Four push buttons that release a robot's brakes sit behind a 3 mm steel cover of 124 × 92 mm, on a cast room with an opening of about 92 × 60. Dust and splashes must stay out of the room, both at the cover's rim and where things pass through the cover. From the cover's centre, the buttons' fixed round bezels of 12 mm stand at x = ±10 and ±30, y = −9; standoffs of 4.2 mm at x = ±37, y = ±21; M5 cover screws at x = ±54, y = ±38. The seal lies between cover and casting, in a gap of 1.3 mm. The product needs one, and 1,000 are built a year.

A frame round the opening would seal the rim but leave eight ways in, round the bezels and standoffs. So this is a whole sheet that lines the cover, with the cover's own outline of 124 × 92 mm.

The holes for the bezels are 11.2 mm, and are stretched by 7% over the 12 mm; those for the standoffs are 4 mm over 4.2. Each hole so grips what passes through it, without a separate ring. Between two buttons 8.8 mm of rubber remains, enough to stretch without tearing. The screws lie outside the sealed opening, and have clearance holes of 5.5 mm.

NBR of 1.5 mm is squeezed by 13% in the gap. It is thin enough to draw over the bezels by hand. A steel-rule die cuts all of it from flat sheet in one stroke.

CAD program (OpenSCAD, mm):

```openscad
// Brake gasket.

$fn = 96;

CLEAR_5 = 5.5;
GASKET_T = 1.5;
BOX_L = 124;
BOX_H = 92;
BOX_R = 8;
BOARD_INSET = 5;
BRAKE_BOARD_L = 84;
BRAKE_BOARD_W = 52;
BUTTON_PITCH = 20;
BUTTON_D = 12;

function corners_of(length, width) =
    [for (c = [[1, 1], [-1, 1], [-1, -1], [1, -1]]) [c[0] * length / 2, c[1] * width / 2]];

BOX_SCREWS = corners_of(BOX_L - 16, BOX_H - 16);
BRAKE_BOARD_HOLES = corners_of(BRAKE_BOARD_L - 2 * BOARD_INSET, BRAKE_BOARD_W - 2 * BOARD_INSET);
BUTTONS = [for (k = [0:3]) [(k - 1.5) * BUTTON_PITCH, -9]];

module centred(length, width, r) {
    offset(r = r)
        square([length - 2 * r, width - 2 * r], center = true);
}

module holes(d, places) {
    for (p = places)
        translate(p)
            circle(d = d);
}

linear_extrude(height = GASKET_T)
    difference() {
        centred(BOX_L, BOX_H, BOX_R);
        holes(CLEAR_5, BOX_SCREWS);
        holes(BUTTON_D - 0.8, BUTTONS);
        holes(4, BRAKE_BOARD_HOLES);
    }
```
